The full tank of a spraying drone rests on this piece, and two pumps and a flow meter stand behind the tank on the same piece.

Datum: the tank's outlet axis, at the level of its flat floor. x sideways, y aft.
- The floor is flat for 180 mm across, then rises at 35° on both sides, with a 25 mm corner radius. The tank reaches from y = −168 to 172.
- A sump, 120 mm across, hangs 12 mm below the floor, with the outlet under it.
- Two 16 mm aluminium tubes at y = −120 and 105 pass beneath, follow the same shape and carry everything up to the frame.
- Pump screws, M4: (44, 188), (74, 228), (−74, 188), (−44, 228). Two 12 mm hoses rise to the pumps at (±14, 208).
- Meter screws, M4: (±25, 262).

Full thrust puts 955 N of liquid on it, and about 60 N more for tank and pumps. Chemicals drip on it daily. We need 300 a year, joined permanently to the tubes.

The tubes carry the weight; this piece spreads it, so that the soft tank doesn't rest on two lines. A 2 mm sheet of 5052 does that, and it welds well to aluminium tubes.

The trough is 310 mm long and reaches 130 mm to each side. Its two bends are rolled to the tank's own 25 mm radius, so the floor lies on the sheet without a hard edge. The sloping sides also keep the tank centred.

An opening of 130 × 175 mm lets the sump hang through and gives access to the outlet. It ends 25 mm short of each tube's line, so the sheet stays whole where it is welded.

Behind the trough the flat part runs on as a shelf, 160 mm wide, to y = 280, with the pump and meter holes and a slot for both hoses. One laser-cut blank makes it all. It is powder coated after welding, which covers the joints as well.

CAD program (CadQuery, mm):

```python
"""Tank tray. A trough under the tank, and behind it a shelf for the pumps.

The brief's datum, the outlet's axis at floor level, lies at (0, 20, 120) here.
"""

import math
import cadquery as cq

SHEET = 2
TANK_W = 410
TANK_Z0 = 120
TANK_KNEE = 200
TANK_FLAT = 180
TANK_R = 25
HANGER_YS = (-100, 125)
WING_X, WING_YS, SHELF_Y = 130, (-125, 185), 300
PUMP_X = 44
PUMP_Y = 228
PUMP_SCREW = (15, 20)
METER_Y, METER_SCREW_X = 282, 25

FLOOR_FALL = (TANK_KNEE - TANK_Z0) / (TANK_W / 2 - TANK_FLAT / 2)
PUMP_FEET = [(x * PUMP_SCREW[0], y * PUMP_SCREW[1]) for x, y in ((0, -1), (2, 1))]


def under_tank(x, gap):
    """The tank's floor from -x to x, gap lower."""
    rise = TANK_Z0 + (x - TANK_FLAT / 2) * FLOOR_FALL - gap * math.hypot(1, FLOOR_FALL)
    corner = TANK_FLAT / 2 + gap * math.tan(math.atan(FLOOR_FALL) / 2)
    return [(-x, rise), (-corner, TANK_Z0 - gap), (corner, TANK_Z0 - gap), (x, rise)]


TANK_TRAY_LINE = under_tank(WING_X, SHEET)
# the sheet's ends are square to its wings
tray_top = under_tank(WING_X - SHEET * math.sin(math.atan(FLOOR_FALL)), 0)

trough = (
    cq.Workplane("XZ", origin=(0, WING_YS[0], 0))
    .polyline(TANK_TRAY_LINE + tray_top[::-1])
    .close()
    .extrude(WING_YS[0] - WING_YS[1])
    .faces("<Z").edges("|Y").fillet(TANK_R + SHEET)
    .faces("+Z").edges("|Y").fillet(TANK_R)
)

flat = TANK_FLAT / 2 - 10
shelf = (
    cq.Workplane("XY", origin=(0, WING_YS[1], TANK_Z0 - SHEET))
    .box(2 * flat, SHELF_Y - WING_YS[1], SHEET, centered=(True, False, False))
    .edges("|Z and >Y").fillet(20)
)

window = (
    cq.Workplane("XY", origin=(0, sum(HANGER_YS) / 2, TANK_Z0 - SHEET))
    .rect(2 * flat - 30, HANGER_YS[1] - HANGER_YS[0] - 50)
    .extrude(SHEET)
    .edges("|Z").fillet(20)
)
screws = (
    cq.Workplane("XY", origin=(0, 0, TANK_Z0 - SHEET))
    .pushPoints(
        [(s * (PUMP_X + x), PUMP_Y + s * y) for s in (-1, 1) for x, y in PUMP_FEET]
        + [(s * METER_SCREW_X, METER_Y) for s in (-1, 1)]
    )
    .circle(4.5 / 2)
    .extrude(SHEET)
)
hoses = (  # the suction hoses
    cq.Workplane("XY", origin=(0, PUMP_Y - 4, TANK_Z0 - SHEET))
    .rect(48, 32)
    .extrude(SHEET)
    .edges("|Z").fillet(8)
)

tray = trough.union(shelf).cut(window).cut(screws).cut(hoses)

result = tray
```
